Background: a stand rod's socket is mounted on a thin steel plate inside a stirrer. The plate needs local reinforcement, which must also locate the socket.

Datum: the socket's axis, at the plate's upper face.

- The plate is 2 mm stainless sheet with a 9 mm hole on the axis.
- The socket's foot is 16 mm across. Below it, a spigot 12 mm across, with two flats 10 mm apart, reaches down 2.5 mm. An M8 screw from below pulls the socket down.
- The foot must rest on this part, and the spigot must not touch the plate.
- A sideways pull on the rod brings 3.5 N m to the foot, from any direction.
- The socket must not turn when the rod is tightened with a spanner.
- On the plate's upper face, no other part lies within 30 mm of the axis.
- Yearly need: 1,000.

The moment arrives on a foot only 16 mm wide. As a pair of edge forces that is 3,500 / 16 = 219 N. Through a disc 44 mm across it falls to 3,500 / 44 = 80 N, so the thin plate is loaded much more gently. The disc stays well inside the free 30 mm radius.

Its hole copies the spigot with 0.2 mm of play: 12.2 mm across, with flats 10.2 mm apart. The round part centres the socket and the flats stop it turning. At 3 mm thick, the disc leaves 0.5 mm under the spigot, so the foot seats on the disc and not on the spigot's end.

It is laser cut from 304 sheet, hole and outline in one pass. The same steel as the plate lets the two be spot-welded, so no screw heads or loose parts are added.

CAD program (OpenSCAD, mm):

```openscad
// Bridge doubler.

$fn = 96;

SPIGOT_D = 12;
SPIGOT_FLATS = 10;
SPIGOT_PLAY = 0.2;
DOUBLER_D = 44;
DOUBLER_T = 3;

module spigot_outline(play = 0) {
    intersection() {
        circle(d = SPIGOT_D + play);
        square([2 * SPIGOT_D, SPIGOT_FLATS + play], center = true);
    }
}

module doubler_outline() {
    difference() {
        circle(d = DOUBLER_D, $fn = 192);
        spigot_outline(SPIGOT_PLAY);
    }
}

linear_extrude(DOUBLER_T)
    doubler_outline();
```
